We need 20,000 covers a year for a toy's battery bay, which only an adult with a screwdriver may open. Take x from the housing's middle, z up from its underside, and depth inward from its back face.

The opening runs from x -22.35 to 22.35 and z 55.85 to 110.85, with a seat 1.6 deep. A round-ended bay of 3.35 radius at (19, 114) joins it. There a captive M2 x 6 screw, waisted to 1.4 under its head, enters a brass insert; a 4 x 0.5 retaining washer lies behind the lid. The wall below the opening is 2 thick and free behind at x ±7.35, in windows 4.6 wide.

Three AA cells, 14.3 across, stand at x 0 and ±14.7, their axes 9.9 deep. They must not rattle out of line in a 0.7 m fall. Two double contacts could creep out: their edges lie 3.9 deep, the lower one at x -20.7 to 6, the upper at x -6 to 20.7.

One screw is enough if the other edge hooks in. Two hooks, 4 mm wide at x ±7.35, reach 1.3 mm under the wall below the opening, and a single ear carries the screw. The ear's 2.2 mm hole lets the M2 thread through, while the washer behind keeps the screw on the lid, so it can't be lost and lifts the lid as it is undone.

The plate is 1.6 mm thick to lie flush, with 0.15 mm of play at the sides and 0.3 mm at top and bottom. I mould it in polycarbonate, because the hooks are only 1.4 mm thick and take the knock of a fall.

Two cross ribs stop 0.15 mm short of the cells and hold them down without pressing on them. The hook at x -7.35 also lies 0.3 mm over the lower double contact, and a small block at x 16 to 20 does the same for the upper one, so neither can creep out of its slot.

The model, in FreeCAD:

```python
"""Battery lid. x and z are the housing's; y runs from its front face to its back face at y = 36, so a depth from the back is 36 - y."""

import math
import FreeCAD as App
import Part
from FreeCAD import Vector

SIDES = (1, -1)
BODY_D = 36
WALL = 2
LIP_T = 1.2
CELL_D = 14.3
CELL_PITCH = 14.7
CELL_Y = 26.1
BAY_W = 44.4
BAY_Z = (56, 110.7)
LID_T, LID_PLAY, LID_SCREW, LID_EAR_W, LID_RIBS = 1.6, 0.15, (19, 114), 6.4, (70, 97)
LID_HOLE_D = 2.2
HOOK_W, HOOK_T, HOOK_L = 4, 1.4, 1.3

BACK = Vector(0, 1, 0)


def lid_outline(y):
    """The lid with its screw ear, as a face across the housing at y from its front face."""
    x0, x1 = -BAY_W / 2, BAY_W / 2
    z0, z1 = BAY_Z[0] + LID_PLAY, BAY_Z[1] - LID_PLAY
    x, z = LID_SCREW
    ear_r = LID_EAR_W / 2
    r = 0.8
    m = r * (1 - math.sqrt(0.5))  # from a corner's sides to the middle of its arc

    def line(a, b):
        return Part.LineSegment(Vector(a[0], y, a[1]), Vector(b[0], y, b[1])).toShape()

    def arc(a, b, c):
        return Part.Arc(*[Vector(p[0], y, p[1]) for p in (a, b, c)]).toShape()

    return Part.Face(Part.Wire([
        line((x0 + r, z0), (x1 - r, z0)),
        arc((x1 - r, z0), (x1 - m, z0 + m), (x1, z0 + r)),
        line((x1, z0 + r), (x1, z)),  # the ear is flush with the lid's side
        arc((x1, z), (x, z + ear_r), (x - ear_r, z)),
        line((x - ear_r, z), (x - ear_r, z1)),
        line((x - ear_r, z1), (x0 + r, z1)),
        arc((x0 + r, z1), (x0 + m, z1 - m), (x0, z1 - r)),
        line((x0, z1 - r), (x0, z0 + r)),
        arc((x0, z0 + r), (x0 + m, z0 + m), (x0 + r, z0)),
    ]))


def make_battery_lid():
    """Hooks under the back wall at its lower edge, and is held by one captive screw, which lifts it as it is undone."""
    inside = BODY_D - LID_T
    root, toe = BAY_Z[0] + LID_PLAY, BODY_D - WALL - 0.2
    hook = [(inside, root), (inside, root + 1.6), (toe - HOOK_T, root + 1.6), (toe - HOOK_T, root - HOOK_L - 0.3), (toe - 0.5, root - HOOK_L - 0.3), (toe, root)]
    lid = lid_outline(inside).extrude(BACK * LID_T)
    parts = []
    for s in SIDES:
        x = s * CELL_PITCH / 2 - HOOK_W / 2
        profile = Part.makePolygon([Vector(x, y, z) for y, z in hook + hook[:1]])
        parts.append(Part.Face(profile).extrude(Vector(HOOK_W, 0, 0)))
    # lies over the upper bridge contact, as a hook does over the lower
    parts.append(Part.makeBox(HOOK_W, inside - toe + HOOK_T, LID_T, Vector(LID_SCREW[0] - HOOK_W + 1, toe - HOOK_T, BAY_Z[1] - LID_T)))
    rib_y = CELL_Y + CELL_D / 2 + LID_PLAY
    for z in LID_RIBS:  # keep the cells down
        parts.append(Part.makeBox(BAY_W - 4, inside - rib_y, LIP_T, Vector(2 - BAY_W / 2, rib_y, z - LIP_T / 2)))
    lid = lid.multiFuse(parts)
    hole = Part.makeCylinder(LID_HOLE_D / 2, LID_T + 2, Vector(LID_SCREW[0], inside - 1, LID_SCREW[1]), BACK)
    return lid.cut(hole).removeSplitter()


result = make_battery_lid()
Part.show(result)
```
